A trailing fork carries the steerable nose wheel of an unmanned aircraft. It has one flat cheek on each side of a central block, and this part serves as either cheek.

Positions are from the rear of the two bolts in the block.
- The bolts are M4, the second 11 mm further forward at the same height.
- The wheel's M5 axle lies 40 mm aft and 44 mm below.
- The wheel pushes up with as much as 250 N in a hard landing, shared by both cheeks.
- It runs outdoors, through wet grass and grit.
- Four are needed a year.

Three holes and the shortest path between them make the shape: a short arm along the two bolts and a longer one down to the axle, both 15 mm wide with round ends. It is symmetrical through its thickness, so one part serves both sides.

I cut it by laser from 3 mm aluminium 6061-T6 and anodise it black against the wet.

Each cheek takes 125 N, 40 mm behind the rear bolt, or 5,000 N·mm. Through that bolt's hole the section modulus is about 110 mm³, so the stress is 45 MPa, far below yield. The bolts resist the moment over 11 mm, which puts up to 580 N on one of them: 580 / (4 × 3) = 48 MPa against the hole.

Holes are 4.2 mm for the bolts and 5.2 mm for the axle. They do not keep the wheel straight by themselves: the axle is 59 mm from the rear bolt, and the bolts have 0.2 mm of play in the cheek and another 0.2 mm in the block, whose holes are 4.2 mm too. Over 11 mm that lets each cheek swing 0.4 × 59 / 11 = 2.1 mm either way at the axle. Set the axle square to the block before tightening the two bolts, whose clamp then holds the cheeks, and check it again after a hard landing.

CAD program (CadQuery, mm):

```python
"""Fork plate. x aft and y up from the rear of the block's two bolts."""

import math

import cadquery as cq

NOSE_AXLE = (418, -2)
LEG_X = 378
PISTON_Z = (34, 138)
CROWN_HIGH = 16
CROWN_BOLT_X = (-11, 0)
FORK_PLATE = 3


def middle(pair):
    return (pair[0] + pair[1]) / 2


FORK_HOLE = 4.2
CROWN_Z = PISTON_Z[0] + CROWN_HIGH / 2

axle = (NOSE_AXLE[0] - LEG_X, NOSE_AXLE[1] - CROWN_Z)

crown_arm = (
    cq.Workplane("XY")
    .center(middle(CROWN_BOLT_X), 0)
    .slot2D(CROWN_BOLT_X[1] - CROWN_BOLT_X[0] + 15, 15)
    .extrude(FORK_PLATE)
)
axle_arm = (
    cq.Workplane("XY")
    .center(axle[0] / 2, axle[1] / 2)
    .slot2D(math.hypot(*axle) + 15, 15, math.degrees(math.atan2(axle[1], axle[0])))
    .extrude(FORK_PLATE)
)
plate = (
    crown_arm.union(axle_arm)
    .faces(">Z")
    .workplane(origin=(0, 0, 0))
    .pushPoints([(x, 0) for x in CROWN_BOLT_X])
    .hole(FORK_HOLE)
    .faces(">Z")
    .workplane(origin=(0, 0, 0))
    .pushPoints([axle])
    .hole(2 * 2.6)
)

result = plate
```
